A rotor that spins a cassette of 100 mm wafers at up to 2,800 rpm, in deionised water and 80 °C nitrogen, is carried from its rear end by this part. With the rotor upright and places given in mm from its axis (sideways, up), it joins a 39.96 mm hub spigot at the centre, six 10 mm cassette rails at (±36, −70), (±59.8, −28) and (±67.3, 54.3), two 8 mm stop spigots at (±31, −22) and two 8 mm retaining rods at (±25, 48.4). The rails lead to a front ring of 260 mm diameter, 167 mm ahead, and must guide the cassette with 0.8 mm a side; fixed parts of the bowl come to 143 mm from the axis, the motor's peak torque is 3.8 N m, the finished rotor is balanced at both ends with a loaded cassette, and 150 are needed a year.

The plate ties hub, rails, stops and rods together and must leave the rails true to the shaft. It is a flat 8 mm disc of 316L, laser-cut because it is all outline and holes, and weldable to the other rotor parts. The 40 mm hub seat is bored afterwards, since the hub's spigot has just 0.02 mm a side.

The rail holes are 10.1 mm. That play lets the rails settle against a mandrel 0.8 mm a side wider than the cassette before they are welded, so the mandrel sets the 0.8 mm guide clearance. The stops' and rods' holes are 8.1 mm, the latter drilled after welding.

The disc matches the ring's 260 mm, which leaves 13 mm to the bowl's fixed parts and puts metal far out for balancing. Two 5 mm holes at (±40, −107) remove 2.5 g, worth 2.5 × 107 = 270 g mm. Peak torque loads the hub's joint with only 3.8 / 0.02 = 190 N.

CAD program (FreeCAD, mm):

```python
"""Lower rotor plate."""

import FreeCAD as App
import Part
from FreeCAD import Vector

WAFER_D = (150, 100)
ROTOR_D, ROTOR_T = 260, 8
WAFER_OFFSET = 4  # below the axis: 1.1 g at 500 rpm keep the wafers in their slots
RAIL_D = {150: 12, 100: 10}
ROD_D = 8
RING_BALANCE = [(x, 107) for x in (-40, 40)]
PLATE_BALANCE = {150: RING_BALANCE, 100: [(x, -y) for x, y in RING_BALANCE]}
PLATE_BALANCE_D = {150: 10.5, 100: 5}
RAILS = {150: [(47, -90), (86.5, -3), (91.8, 72.4)], 100: [(36, -66), (59.8, -24), (67.3, 58.3)]}  # 1 and 0.8 beside the cassettes, which grow when warm
KEEPER = {150: [(32, 76.7)], 100: [(25, 52.4)]}  # 1.7 between sleeve and wafer
CASSETTE_STOP = {150: [(40, -20)], 100: [(31, -18)]}  # they meet either end of the cassette
HUB_SPIGOT = 40


def drill(shape, points, d, depth):
    return shape.cut([Part.makeCylinder(d / 2, depth, Vector(x, y, 0)) for x, y in points])


def in_rotor(points):
    """Places given for one side about the wafers' centre, on both sides and about the axis."""
    return [(s * x, y - WAFER_OFFSET) for x, y in points for s in (-1, 1)]


size = WAFER_D[1]

plate = Part.makeCylinder(ROTOR_D / 2, ROTOR_T)
plate = drill(plate, [(0, 0)], HUB_SPIGOT, ROTOR_T)
plate = drill(plate, in_rotor(RAILS[size]), RAIL_D[size] + 0.1, ROTOR_T)
plate = drill(plate, in_rotor(CASSETTE_STOP[size] + KEEPER[size]), ROD_D + 0.1, ROTOR_T)
plate = drill(plate, PLATE_BALANCE[size], PLATE_BALANCE_D[size], ROTOR_T)

result = plate
Part.show(result)
```
